Steel tie rods run along the outside of a chemical pump, in air that holds acid fumes. Each needs a cover over its open length.

- The rod is 10 mm thick and runs between two flanges whose faces are 272.8 mm apart, each 136.4 mm from the middle.
- The cover goes in from the side, between the flanges, and the rod is then pushed through it.
- It must never carry the rod's clamping force. Tightening brings the flanges 0.3 mm closer, and the housing may settle by another 0.3 mm over time.
- The pump's round housing comes within 10 mm of the rod's axis, with a 3 mm fillet at each flange.
- Room temperature 0 to 40 °C.
- 2,400 a year, with as little work as possible.

A plain tube does all of this, and PVC stands up to acid fumes. A stock size of 14 mm with a 1.5 mm wall has a bore of 11 mm, so a 10 mm rod slides through easily. It also stays clear of the housing. The only work is a saw cut.

The length is 271.4 mm, 0.7 mm short of the flange at each end. Of that 1.4 mm, tightening and settling take 0.6 mm. Warming from 20 to 40 °C lengthens the tube by 271 × 7 × 10⁻⁵ × 20 = 0.4 mm. So it stays loose and takes no clamping force, while the flanges keep it from slipping off.

The model, in FreeCAD:

```python
"""Sleeve."""

import FreeCAD as App
import Part
from FreeCAD import Vector

BODY_HALF = 41
MID_L = 48
CUP_L = 47
JOINT_GAP = 0.4  # a gap in the pump's housing, on each side of the middle
SLEEVE_D, SLEEVE_WALL, SLEEVE_GAP = 14, 1.5, 0.7
MID_X = BODY_HALF + JOINT_GAP
MOUTH_X = MID_X + MID_L
WALL_X = MOUTH_X + CUP_L
SLEEVE_L = 2 * (WALL_X - SLEEVE_GAP)


def ring(bore, d, z0, z1):
    base = Vector(0, 0, z0)
    outer = Part.makeCylinder(d / 2, z1 - z0, base)
    return outer.cut(Part.makeCylinder(bore / 2, z1 - z0, base))


sleeve = ring(SLEEVE_D - 2 * SLEEVE_WALL, SLEEVE_D, -SLEEVE_L / 2, SLEEVE_L / 2)

result = sleeve
Part.show(result)
```
